- Job: the rigid body of a conveyor idler that turns on a fixed 20 mm axle passing right through it.
- Datum: the roller's axis and mid-length. The ends are at ±375 mm.
- Two ball bearings, C3 clearance, centred at ±369 mm and flush with the ends. Outer ring 42 mm (0/-0.011) × 12 mm, corner radius 0.6 mm, flat face 38 to 40.8 mm across. Shields inside 38 mm sit 0.3 mm back and must not be touched.
- The load travels round the outer rings, which must not creep or move inward.
- A polyurethane cover, 5 to 7 mm thick and 60 mm outside, is bonded along the whole outside at up to 110 °C, before the bearings go in.
- Load: 2,000 N spread evenly. At 654 N, sag between bearing centres is at most 0.11 mm.
- Mass under 4.4 kg, so that the whole roller, with about 0.9 kg of cover and 0.14 kg of bearings, stays under 5.5 kg.
- Indoors, dry.
- 1,000 a year.

Sag decides the section. Seamless S355 pipe, 48.3 × 5.6 mm, roughened to 48.2 mm for the bond, has a second moment of 172,000 mm⁴ and sags 0.095 mm at 654 N. Aluminium would sag three times as much. The mass is about 4.3 kg, and the cover comes out 5.9 mm thick.

The pipe is sawn, faced and bored in a lathe, with both seats on one axis. Its 37.1 mm bore stays as supplied.

Each seat is 42 N7 (41.967 to 41.992 mm), tight enough to resist creep in all but the loosest pairing, and 12 mm deep to bring the bearing flush. The step down to the pipe bore is a shoulder 2.44 mm high. It backs the outer ring's whole flat face and clears the recessed shield by 0.3 mm. A 0.4 mm corner radius clears the ring's 0.6 mm, and a 0.5 mm lead-in at 30° guides the bearing in.

Black oxide protects the steel indoors; the outside is stripped bare for bonding.

The part in build123d (millimetres):

```python
"""Core."""

from math import radians, tan
from build123d import *

LENGTH = 750
PIPE_D = 48.3  # stock size to EN 10220
PIPE_WALL = 5.6  # leaves a shoulder over 2 high, which meets the outer ring only
BOND_STOCK = 0.05  # comes off the outside as it is roughened to bare steel for the primer
CORE_D = PIPE_D - 2 * BOND_STOCK
CORE_BORE = PIPE_D - 2 * PIPE_WALL
SEAT_D = 41.98  # housing seat for a 6004, 42 N7 (41.967 to 41.992), as deep as the bearing is wide
SEAT_CORNER_R = 0.4  # clears the bearing's corner
LEAD_IN = 0.5
LEAD_IN_ANGLE = 30
MOUTH_D = SEAT_D + 2 * LEAD_IN * tan(radians(LEAD_IN_ANGLE))
BEARING_W = 12

with BuildPart() as core:
    Cylinder(CORE_D / 2, LENGTH)
    Hole(CORE_BORE / 2)
    with Locations(*core.faces().filter_by(Plane.XY)):
        CounterSinkHole(SEAT_D / 2, MOUTH_D / 2, BEARING_W, counter_sink_angle=2 * LEAD_IN_ANGLE)
    shoulders = core.faces().filter_by(Plane.XY).sort_by(Axis.Z)[1:3]
    fillet([shoulder.outer_wire().edge() for shoulder in shoulders], SEAT_CORNER_R)

result = core.part
```
